A toy quadcopter's rotor shaft is driven by a gear at its lower end, which also has to carry the lift. Datum: the lower face of the shaft's lower bush, z up.

- The shaft's end is at z -3.4. Its seat is 1.3 mm, 1.38 over the knurl, and 3.2 mm long.
- The bush is oil-filled bronze, 1.5 mm bore and 3 mm outside. The shaft should float 0.2 mm either way from this position.
- The nylon pinion has 10 teeth, module 0.3, 20°, shift +0.35, thinned by 0.02 mm. It stands 7.2 mm away, from z -4.4 to -1.2. The ratio is 3.8 to 1, and total backlash should be 0.1 mm.
- Above z -1.8 there is room only within 10.7 mm diameter, and toward the pinion only to 2.3 mm from the shaft's axis. Below z -1.8 there is room within 12.9 mm diameter. A 2 mm axle passes underneath, its top at z -5.0.

The load is 3.0 mN m and 0.36 N of upward pull at 12,800 rpm. The gear goes on from below, after the pinion. Make 400,000 a year.

Lift presses this gear against bronze at speed, so I choose acetal, which slides well and moulds accurately.

It has 38 teeth with a shift of -0.35 and is 11.8 mm across. The teeth are thinned by 0.08 mm. A chamfer on their upper edge leads them into the pinion.

The 2 mm face sits below the narrow part of the room. A 3.2 mm hub rises through it to z -0.2, leaving the float asked for. At full lift the hub bears with 0.36/5.2 = 0.07 MPa at about 1.5 m/s. That relies on the bush's oil, so wear must be tested.

The bore is blind, 1.27 mm across, over a 0.8 mm floor. The shaft's end meets the floor, which sets the height without a gauge. An 8.6 mm recess leaves a thin web, so the piece cools evenly and stays round.

CAD program (FreeCAD, mm):

```python
"""Spur gear. Its hub is the thrust face: lift draws it against the lower bush. The chamfer leads its teeth into the pinion's.
Here z 0 is the gear's lower face, 4.2 mm below the bush's lower face; z points up."""

import math
import FreeCAD as App
import Part
from FreeCAD import Vector

DRAFT = 0.7
LEAD_IN = 0.3
MODULE = 0.3
GEAR_TEETH = 38
SHIFT = 0.35
GEAR_BACKLASH = 0.08
GEAR_FACE = 2
GEAR_WEB = 0.8
GEAR_HUB = 4
GEAR_HUB_D = 3.2
GEAR_RECESS_D = 8.6
GEAR_FLOOR, GEAR_PRESS = 0.8, 0.03  # the bore is blind: the gear is pressed on until its floor meets the shaft's end
SEAT_D = 1.3


def tan(angle):
    return math.tan(math.radians(angle))


def post(d, z0, z1, draft):
    """A round of diameter d at z0 that narrows toward z1."""
    high = abs(z1 - z0)
    return Part.makeCone(d / 2, d / 2 - high * tan(draft), high, Vector(0, 0, z0), Vector(0, 0, math.copysign(1, z1 - z0)))


def lead_in(d, z, way):
    """The cone at the mouth of a bore that runs from z along way."""
    return post(d, z + way * LEAD_IN, z, -25)


def teeth(count, shift, backlash):
    """The outline of a 20 degree involute wheel, with a tooth on +x."""
    pitch = MODULE * count / 2
    base, tip, root = pitch * math.cos(math.radians(20)), pitch + MODULE * (1 + shift), pitch - MODULE * (1.4 - shift)

    def involute(r):
        a = math.acos(min(base / r, 1))
        return math.tan(a) - a

    def half(r):
        return (MODULE * (math.pi / 2 + 2 * shift * tan(20)) - backlash) / (2 * pitch) + involute(pitch) - involute(r)

    def at(r, a):
        return Vector(r * math.cos(a), r * math.sin(a), 0)

    start, step, edges = max(base, root), 2 * math.pi / count, []
    middle = (start + tip) / 2
    for a in (k * step for k in range(count)):
        if start > root:
            edges.append(Part.makeLine(at(root, a - half(root)), at(start, a - half(start))))
        edges.append(Part.Arc(*(at(r, a - half(r)) for r in (start, middle, tip))).toShape())
        edges.append(Part.makeLine(at(tip, a - half(tip)), at(tip, a + half(tip))))
        edges.append(Part.Arc(*(at(r, a + half(r)) for r in (tip, middle, start))).toShape())
        if start > root:
            edges.append(Part.makeLine(at(start, a + half(start)), at(root, a + half(root))))
        edges.append(Part.makeLine(at(root, a + half(root)), at(root, a + step - half(root))))
    return Part.Face(Part.Wire(edges))


def blind_bore(d, top):
    """A gear's bore for a knurled shaft of diameter d, with its lead-in."""
    bore = Part.makeCylinder((d - GEAR_PRESS) / 2, top - GEAR_FLOOR, Vector(0, 0, GEAR_FLOOR))
    return [bore, lead_in(d - GEAR_PRESS, top, -1)]


gear = teeth(GEAR_TEETH, -SHIFT, GEAR_BACKLASH).extrude(Vector(0, 0, GEAR_FACE))
# half a tooth's turn puts the cone's seam in a gap, so that it splits no tooth
chamfer = post(MODULE * (GEAR_TEETH - 1), GEAR_FACE, 0, -60)
gear = gear.common(chamfer.rotated(Vector(0, 0, 0), Vector(0, 0, 1), 180 / GEAR_TEETH))
gear = gear.cut(Part.makeCylinder(GEAR_RECESS_D / 2, GEAR_FACE, Vector(0, 0, GEAR_WEB)))
gear = gear.fuse(post(GEAR_HUB_D, GEAR_HUB, GEAR_WEB, -DRAFT)).removeSplitter()
for tool in blind_bore(SEAT_D, GEAR_HUB):
    gear = gear.cut(tool)

result = gear
Part.show(result)
```
